A welding robot's torch cable, 18 mm across, runs down through the hollow last joint, and a tube has to keep the joint's grease away from it. The tube turns with the tool flange at up to 100 rpm and is held in a recess there, 36 mm across and 2.5 mm deep, over a 26 mm hole. Heights count from that recess's floor: the reducer's face closes the recess at 2.5 mm and leaves a 29 mm bore, part of which spins at 3,000 rpm; a fixed lip seal for a 28 mm shaft sits from 33 to 37 mm, and the tube enters it from below; a fixed plastic skirt, 29 mm in bore, begins at 37.5 mm under a mouth at 41.5 mm. Grease must not pass the recess either. Quantity, 1,200 a year.

The seal fixes the outside at 28 mm, which clears the 29 mm bores by 0.5 mm a side. A 2 mm wall leaves a 24 mm bore, so the cable has 3 mm all round.

A collar of 35.96 mm at the foot drops into the recess and is trapped there by the reducer, without screws. It is stepped: the outer rim is 1.4 mm thick, and an O-ring of 1.5 mm cord lies on it round a 31 mm step. The closed recess leaves that ring 1.125 mm, a squeeze of one quarter.

The tube is 40 mm long and ends inside the plastic skirt, 1.5 mm below its mouth. Its last 3.75 mm taper to 25.5 mm, about 18°, so the end opens the seal's lip without cutting it. The lip runs on the full diameter below.

C45 is turned from hollow bar. The seal's track is hardened and ground against wear, and the rest blackened.

The model, in CadQuery:

```python
"""Cable guide."""

import cadquery as cq

PLAY = 0.04  # a spigot is so much under its H7 seat
J6_SEAL = (28, 35, 4)
SEAL_LEAD, SEAL_RAMP = {28: 2.5, 40: 3, 55: 4}, 1.5  # ISO 6194: a shaft's end starts so much under its size; the ramp is 1.5 times as long, 18 degrees


def guide_tube(bore, outside, long, collar, recess, o_ring, edge=0.3):
    """A cable tube, whose collar is trapped in a recess under a reducer. An O-ring on the collar's step, squeezed by a quarter, keeps the grease in.
    The other end has a ramp, on which it opens the lip of its seal."""
    r, thick, lead = (collar - PLAY) / 2, recess - 0.1, SEAL_LEAD[outside]
    step = recess - 0.75 * o_ring[1]
    profile = [
        (bore / 2, edge),
        (bore / 2 + edge, 0),
        (r - edge, 0),
        (r, edge),
        (r, step - edge),
        (r - edge, step),
        (o_ring[0] / 2, step),
        (o_ring[0] / 2, thick - edge),
        (o_ring[0] / 2 - edge, thick),
        (outside / 2, thick),
        (outside / 2, long - SEAL_RAMP * lead),
        ((outside - lead) / 2, long),
        (bore / 2 + edge, long),
        (bore / 2, long - edge),
    ]
    return cq.Workplane("XZ").polyline(profile).close().revolve(360, (0, 0, 0), (0, 1, 0))


J6_TUBE_RING = (31, 1.5)
GUIDE_BORE, GUIDE_LONG, GUIDE_COLLAR = 24, 40, (36, 2.5)

result = guide_tube(GUIDE_BORE, J6_SEAL[0], GUIDE_LONG, *GUIDE_COLLAR, J6_TUBE_RING)  # the torch cable's way through J6
```
